A levelling rod in a desktop robot arm needs a fixed pivot on the turntable, and this part provides it. From the waist axis and the turntable's top, the pivot lies 31.9 mm back and 93.6 mm up; its riveted pin has a 6 mm shank made for 3 mm of material, and points left from a face 5 mm right of the arm's middle. Two M3 screws come up through the turntable 31 and 43 mm back and 8 mm right of the arm's middle, with a 3 mm dowel midway between them, and a motor fills the space up to 21.2 mm behind the axis. The rod pulls with up to 270 N, anywhere from upright to level forward. A 5.5 mm hexagonal bar on the upper arm must also come to rest here, 46 mm back, with its underside 87 mm up and 87 N behind it, and a cable tie needs an M4 thread 28.5 mm back and 21 mm up. Yearly: 400.

Pulled level, 270 N at 93.6 mm bends the foot with 25 N m, so the post is widest along that pull: 22 mm at the foot, cut by laser from 6 mm 6061. The weakest section is at the cable tie's M4 hole, with about 67 MPa.

The sole is milled square in the same set-up as the pin's hole, because the pivot's place sets the tool's level. A 10 mm well from the right thins the plate to 3 mm at the pin, and the rivet closes into a countersink inside it. The two screws get 8 mm of thread, and the dowel is pressed in between them.

For the arm's rest, a ledge sticks out to the rear with its top at 87 mm. It is 3 mm thick at the tip and grows to 9 mm at the root, where a notch in the rear edge begins. The front edge stays 3.8 mm clear of the motor.

The model, in CadQuery:

```python
"""Anchor post. Its sole is milled square in the same set-up as the pin's hole.

x runs forward from the waist axis, y up from the turntable's top, and z to the right from the post's left face.
"""

import math
import cadquery as cq


def polar(length, angle, origin=(0, 0)):
    return origin[0] + length * math.cos(math.radians(angle)), origin[1] + length * math.sin(math.radians(angle))


SHOULDER_HEIGHT = 105
REAR_ARM, REAR_ANGLE = 34, 160  # the pivot's distance from the shoulder axis, and its angle up from the front
SHOULDER_RANGE = (-1, 85)
PLATE = 3  # thickness left at the pin
EDGE = 0.3  # edge break and lead-in
M3 = 3
M3_TAP = 2.5
M4 = 4
DOWEL = 3
DOWEL_HOLE_DEPTH = 6
TABLE_Z = 19
TABLE_T = 4
TABLE_TOP = TABLE_Z + TABLE_T
AXIS_HEIGHT = SHOULDER_HEIGHT - TABLE_TOP
UPPER_SCREWS = [*[(-46, 8.5 + 60 * k) for k in range(3)], (-5.5, 34)]
NECK = 4
PIN_BOSS = 7
STANDOFF_AF = 5.5
RIVET_D, RIVET_HEAD = 6, 7.6  # the shank is riveted over into a countersink, flush with the back of its plate
POST_T, POST_REAR, POST_SHOULDER, POST_NECK = 6, -47, 66, (-39, 78)
POST_SCREWS, POST_THREAD, RIVET_WELL = (-43, -31), 8, 10
POST_DOWEL, LEDGE_T = sum(POST_SCREWS) / 2, 3
TILT = math.radians(-SHOULDER_RANGE[0])
POST_LEDGE = (AXIS_HEIGHT + UPPER_SCREWS[0][0] * math.sin(TILT) + UPPER_SCREWS[0][1] * math.cos(TILT)
              - STANDOFF_AF / 2)
TIE_AT = (-28.5, 44)
SHOULDER = (0, SHOULDER_HEIGHT)
ANCHOR_PIN = polar(REAR_ARM, REAR_ANGLE, SHOULDER)

POST_PIN, POST_TIE = ((x, z - TABLE_TOP) for x, z in (ANCHOR_PIN, TIE_AT))

rear, front = POST_PIN[0] - PIN_BOSS, POST_PIN[0] + PIN_BOSS
post = (
    cq.Workplane("XY")
    .polyline([(rear, POST_PIN[1]), (rear, POST_LEDGE), (POST_REAR, POST_LEDGE), (POST_REAR, POST_LEDGE - LEDGE_T),
               POST_NECK, (POST_REAR, POST_SHOULDER), (POST_REAR, 0), (front, 0), (front, POST_PIN[1])])
    .threePointArc((POST_PIN[0], POST_PIN[1] + PIN_BOSS), (rear, POST_PIN[1]))
    .close()
    .extrude(POST_T)
)
post = post.edges(
    cq.selectors.NearestToPointSelector((*POST_NECK, POST_T / 2))
    + cq.selectors.NearestToPointSelector((rear, POST_LEDGE, POST_T / 2))
).fillet(NECK / 2)

top = cq.Workplane("XY", origin=(0, 0, POST_T))
plate = cq.Workplane("XY", origin=(0, 0, PLATE))
sole = cq.Workplane("XZ", origin=(0, 0, POST_T / 2))

post = post.copyWorkplane(top).pushPoints([POST_PIN]).hole(RIVET_WELL, POST_T - PLATE)
post = post.copyWorkplane(plate).pushPoints([POST_PIN]).cskHole(RIVET_D, RIVET_HEAD, 90)

screws = [(x, 0) for x in POST_SCREWS]
post = post.copyWorkplane(sole).pushPoints(screws).hole(M3, POST_THREAD)
post = post.copyWorkplane(sole).pushPoints(screws).hole(M3_TAP, POST_THREAD + 2)
post = (
    post.copyWorkplane(sole)
    .pushPoints([(POST_DOWEL, 0)])
    .cskHole(DOWEL, DOWEL + 2 * EDGE, 90, DOWEL_HOLE_DEPTH)
)

post = post.copyWorkplane(top).pushPoints([POST_TIE]).hole(M4)

result = post
```
